Two beams, front and rear, carry a tube furnace with its control cabinet above a wheeled base. Design the beam; both are the same. Lengths run from the centre of its left post.

- Posts: two, 30 mm square, at 0 and 1,005 mm, with level tops.
- Furnace feet: at 58 and 842 mm, on the beam's centre line. A 1.5 mm hood sheet lies between beam and feet.
- An M5 screw comes down through each foot and ends 12 mm below the beam's top. It must hold the furnace down when someone pushes the open lid back. Nobody can reach a nut from below.
- Furnace, cabinet and charge weigh 115 kg. During such a push all of it can rest on the rear beam, 565 N a foot.
- Yearly need: 80.

Each beam spans 1,005 mm between posts, takes two feet and must hold their screws from above. I use 30 mm square S235 tube with a 2 mm wall, the width of the posts. It is sawn to 1,035 mm, so that its ends are flush with their outer faces, and welded on.

The right foot is the worse one, as it stands 163 mm from its post. That post bears 565 × (58 + 842) / 1,005 = 506 N, so the moment there is 506 N × 0.163 m = 82 N m. The foot's hole leaves a section modulus of about 1,570 mm³, which gives 52 MPa.

A 2 mm wall would hold only two and a half turns of an M5 thread. The two 7 mm holes therefore take flush blind rivet nuts, set from above; a flanged head would hold the hood sheet off the beam. They pierce the top wall only, and the bottom wall stays whole. The holes lie unevenly about the middle, because the feet do.

The model, in CadQuery:

```python
"""Furnace bearer.

The solid's x = 0 is the beam's middle, 502.5 mm right of the left post's centre, and z = 0 its underside.
POST_XS and FEET count x from the furnace's middle, 450 mm right of that post; cups are the feet's places on the beam.
"""

import cadquery as cq

BASE_X0 = -470
STEP_X = 575
RAIL, RAIL_WALL = 30, 2
POST_XS = (BASE_X0 + 20, STEP_X - 20)
FEET = [(x, y) for x in (-392, 392) for y in (-190, 190)]
RIVET_NUT_HOLE = 7


def box_tube(length, w, h, t):
    """A hollow section along x, on z = 0."""
    outer = cq.Workplane("XY").box(length, w, h).edges("|X").fillet(1.5 * t)
    inner = cq.Workplane("XY").box(length, w - 2 * t, h - 2 * t).edges("|X").fillet(0.5 * t)
    return outer.cut(inner).translate((0, 0, h / 2))


cups = sorted({x - sum(POST_XS) / 2 for x, _ in FEET})

holes = (
    cq.Workplane("XY", origin=(0, 0, RAIL))
    .pushPoints([(x, 0) for x in cups])
    .circle(RIVET_NUT_HOLE / 2)
    .extrude(2 * RAIL_WALL, both=True)
)

result = box_tube(POST_XS[1] - POST_XS[0] + RAIL, RAIL, RAIL, RAIL_WALL).cut(holes)
```
